A strapped 100 g battery slides about on a small drone's smooth deck and hammers it on landing. Give it something to sit on that stays put when the pack comes off. The pack presses with up to 20 N.

Datum: the pad's centre on the deck, x toward the tail. The deck is solid except for windows on its centre line: one from x -17.5 to -5.2 and one from -2.1 to 17.8, each 7 to 9.5 mm wide, with further windows beyond x -20.6 and 21. Its edges are notched for the strap, down to 8.7 mm from the centre line between x -11 and 4, and lie at least 9.2 mm out elsewhere. The pad should have deck under all of it. It flies outdoors and gets wet, and weight matters. Quantity is 500 a year.

Grip, some cushioning and little weight suggest closed-cell sponge rubber, which doesn't soak up water. It is cut from 1.5 mm self-adhesive sheet, so it needs no other fixing.

The pad is a ring, since the middle would mostly span the deck's windows. It is 40 mm long, with sides about 4 mm wide and 2.3 mm ends that land on the strips between windows, to within 0.1 mm. The sides draw in gently to about 16 mm across at the middle, which keeps them inside the strap notches.

The ring covers roughly 370 mm², so 20 N presses on the deck at about 0.05 MPa. Crossed grooves, 0.45 mm wide and 0.3 mm deep at 1.5 mm pitch, give the top a diamond tread. They leave about half of the top, some 180 mm², so the pack itself bears on the diamonds at about 0.11 MPa. They are engraved in the same setting as the outline is cut.

The part in CadQuery (millimetres):

```python
"""Battery pad."""

import math
import cadquery as cq

MAT_L = 40
MAT_T = 1.5
MAT_END = 2.3
MAT_WAIST_R = 150
MAT_EDGE = [(-MAT_L / 2, 9.1, 3), (0, 7.4, MAT_WAIST_R), (MAT_L / 2, 9.1, 3)]
MAT_WINDOW = [(MAT_END - MAT_L / 2, 4.8, 1.8), (0, 3.2, MAT_WAIST_R), (MAT_L / 2 - MAT_END, 4.8, 1.8)]
TREAD_PITCH, TREAD_W, TREAD_DEPTH = 1.5, 0.45, 0.3


def outline(corners):
    """A closed wire through corners, each rounded by its radius."""
    points = [cq.Vector(x, y, 0) for x, y, _ in corners]
    sketch = cq.Workplane("XY")
    for i, (x, y, r) in enumerate(corners):
        corner = points[i]
        back = (points[i - 1] - corner).normalized()
        ahead = (points[(i + 1) % len(points)] - corner).normalized()
        half = back.getAngle(ahead) / 2
        start = corner + back * (r / math.tan(half))
        middle = corner + (back + ahead).normalized() * (r / math.sin(half) - r)
        end = corner + ahead * (r / math.tan(half))
        sketch = sketch.lineTo(start.x, start.y) if i else sketch.moveTo(start.x, start.y)
        sketch = sketch.threePointArc((middle.x, middle.y), (end.x, end.y))
    return sketch.close()


def both_sides(corners):
    """The corners of one side, followed by their mirror image in the centre line."""
    return corners + [(x, -y, r) for x, y, r in reversed(corners) if y]


def tread_lines():
    """One set of parallel grooves, along X."""
    count = math.ceil((MAT_L / 2 + MAT_EDGE[0][1]) * math.sqrt(0.5) / TREAD_PITCH)
    return (
        cq.Workplane("XY", origin=(0, 0, MAT_T))
        .rarray(1, TREAD_PITCH, 1, 2 * count + 1)
        .rect(1.5 * MAT_L, TREAD_W)
        .extrude(-TREAD_DEPTH)
    )


pad = outline(both_sides(MAT_EDGE)).extrude(MAT_T)
pad = pad.cut(outline(both_sides(MAT_WINDOW)).extrude(MAT_T))

# two sets of grooves, crossed at right angles
for turn in (45, -45):
    pad = pad.cut(tread_lines().rotate((0, 0, 0), (0, 0, 1), turn))

result = pad
```
